A thin wing servo needs a removable lower housing round its motor and electronics; 3,000 a year. Datum: centre of the joint face, x along the case, depth downward.
- Joint outline: 30 x 10 mm, R1.5 corners.
- Four M1.6 screws at x ±13.5, y ±3.5 reach 4 mm deep.
- The motor at x 7 is 12 mm round with flats 10 mm apart, facing ±y. It reaches 14 mm deep, its solder tags 15.5 mm.
- A circuit board 11.2 mm wide, centred at x -6, reaches 17.5 mm deep. Wires run from it to the motor tags. A lip above it, 8.34 mm wide, 1 mm deep, ending at x 0.17, locates the case.
- A grommet leaves at the -x end, just under the joint. Its neck, 3.4 x 5.1 mm and 2.8 mm long, is squeezed to 3 x 4.8 mm.
- Frame screw: 2.2 mm, along y, x 0, 22 mm deep.

The motor is as thick as the case, so no wall can pass over its flats. The 12.2 mm motor pocket opens into a 7.6 mm window in each broad face, and the flats lie flush.

I mill the piece from 6061-T6, mostly from the joint side. The 12.4 x 8.4 mm board room fits the lip and leaves 0.8 mm walls and a 1 mm floor. A 4.4 mm wide way leads its wires to a well under the motor.

The threads are cut directly in the aluminium, 4.8 mm deep in 5.6 mm holes. The screws engage 4 mm, which is 2.5 diameters. The grommet's notch is open at the joint, so the case slides over a grommet already threaded on its lead. Lead-ins of 0.3 mm at the board room and motor pocket help the case on.

A lug 10 mm wide and 2 mm thick takes the frame screw in a 6.4 mm slot running along x.

The part in build123d (millimetres):

```python
"""Bottom case, joint up: z = 0 is the underside from which the lug hangs, and the joint face is at z = 19."""

from build123d import *

LENGTH = 30
THICK = 10
CORNER_R = 1.5
LOWER_JOINT = 19
LUG_OUT, LUG_T, LUG_R, LUG_SLOT_W = 6, 2, 2, 2.5
FOOT_W, FOOT_SLOT_L = 10, 6.4
SCREW_X, SCREW_Y = 13.5, 3.5
SCREWS = [(sx * SCREW_X, sy * SCREW_Y) for sx, sy in ((-1, -1), (1, -1), (1, 1), (-1, 1))]
EDGE_BREAK = 0.1
WINDOW_W, WINDOW_BOTTOM = 7.6, 4.8
MOTOR_X = 7
SCREW_D = 1.6
SCREW_PITCH = 0.35
TAP_DEPTH = 4.8
TAP_DRILL_DEPTH = 5.6
LEAD_IN = 0.3
SMALL_CHAMFER = 0.1
MOTOR_D = 12
POCKET_R = 2.1
MOTOR_POCKET_D = MOTOR_D + 0.2
CRESCENT_X = 1.2  # off-centre lead-ins that fade out before the windows
BOARD_ROOM_X, BOARD_ROOM_L, BOARD_ROOM_W, FLOOR = -6, 12.4, 8.4, 1
WIRE_WAY_W = 4.4
NOTCH = (3, 4.8)
NOTCH_LEAD_IN = 0.4


def level(z):
    return Plane.XY.offset(z)


def half_section(points):
    """A closed outline of (radius, z) points, to be revolved about Z."""
    with BuildSketch(Plane.XZ) as section:
        with BuildLine():
            Polyline(*points, close=True)
        make_face()
    return section.sketch


def mouth(d, z, way, size=LEAD_IN):
    """The half section of a lead-in chamfer on a bore that opens at z; way is 1 if it opens upward."""
    return half_section([(0, z), (d / 2 + size, z), (d / 2, z - way * size), (0, z - way * size)])


def lead_in(x, d, z, way, size=LEAD_IN):
    """The cone that a lead-in chamfer takes from a bore on the mid-plane."""
    with BuildPart() as cone:
        revolve(mouth(d, z, way, size), Axis.Z)
    return Pos(x, 0, 0) * cone.part


def funnel(sketch, z, way, size=LEAD_IN):
    """What a lead-in chamfer takes from a pocket of this outline."""
    with BuildPart() as wedge:
        extrude(level(z - way * size) * sketch, amount=size, dir=(0, 0, way), taper=-45)
    return wedge.part


def box_sketch(x0, x1, width, radius=0):
    """A rectangle on the mid-plane from x0 to x1; a radius of half its width makes it a slot."""
    with BuildSketch() as outline:
        with Locations(((x0 + x1) / 2, 0)):
            if radius >= width / 2:
                SlotOverall(x1 - x0, width)
            elif radius:
                RectangleRounded(x1 - x0, width, radius)
            else:
                Rectangle(x1 - x0, width)
    return outline.sketch


def case_sketch():
    return box_sketch(-LENGTH / 2, LENGTH / 2, THICK, CORNER_R)


def board_room_sketch(play=0):
    half = BOARD_ROOM_L / 2 - play
    return box_sketch(BOARD_ROOM_X - half, BOARD_ROOM_X + half, BOARD_ROOM_W - 2 * play, POCKET_R - play)


def motor_pocket_sketch(bore):
    """The motor's bore, opened into a window in each broad face."""
    with BuildSketch() as outline:
        with Locations((MOTOR_X, 0)):
            Circle(bore / 2)
            Rectangle(WINDOW_W, 2 * THICK)
    return outline.sketch


def crescents(bore):
    """The centres along X, and the diameter, of the two lead-ins of a motor pocket."""
    return (MOTOR_X - CRESCENT_X, MOTOR_X + CRESCENT_X), bore - 2 * CRESCENT_X


def lower_room_sketch():
    """Board room, wire way, and the well for the motor's tags."""
    with BuildSketch() as outline:
        add(board_room_sketch())
        add(box_sketch(BOARD_ROOM_X, MOTOR_X, WIRE_WAY_W))
        with Locations((MOTOR_X, 0)):
            Circle(BOARD_ROOM_W / 2)
    return outline.sketch


with BuildPart() as case:
    extrude(case_sketch(), amount=LOWER_JOINT)
    chamfer(case.edges().group_by(Axis.Z)[0], EDGE_BREAK)
    # Bottom lug with its slot
    with BuildSketch(Plane.XZ):
        RectangleRounded(FOOT_W, 2 * LUG_OUT, LUG_R)
        with Locations((0, -LUG_OUT / 2)):
            SlotOverall(FOOT_SLOT_L, LUG_SLOT_W, mode=Mode.SUBTRACT)
    extrude(amount=LUG_T / 2, both=True)
    # Rooms for board and motor
    extrude(level(FLOOR) * lower_room_sketch(), amount=LOWER_JOINT - FLOOR, mode=Mode.SUBTRACT)
    extrude(level(WINDOW_BOTTOM) * motor_pocket_sketch(MOTOR_POCKET_D), amount=LOWER_JOINT - WINDOW_BOTTOM, mode=Mode.SUBTRACT)
    add(funnel(board_room_sketch(), LOWER_JOINT, 1), mode=Mode.SUBTRACT)
    centres, d = crescents(MOTOR_POCKET_D)
    for x in centres:
        add(lead_in(x, d, LOWER_JOINT, 1), mode=Mode.SUBTRACT)
    # The grommet's notch
    notch = box_sketch(-LENGTH, BOARD_ROOM_X, NOTCH[0])
    extrude(level(LOWER_JOINT) * notch, amount=-NOTCH[1], mode=Mode.SUBTRACT)
    add(funnel(notch, LOWER_JOINT, 1, NOTCH_LEAD_IN), mode=Mode.SUBTRACT)
    # M1.6 threads
    with Locations(level(LOWER_JOINT)), Locations(*SCREWS):
        Hole((SCREW_D - SCREW_PITCH) / 2, TAP_DRILL_DEPTH)
        CounterSinkHole(SCREW_D / 2, SCREW_D / 2 + SMALL_CHAMFER, TAP_DEPTH, 90)

result = case.part
```
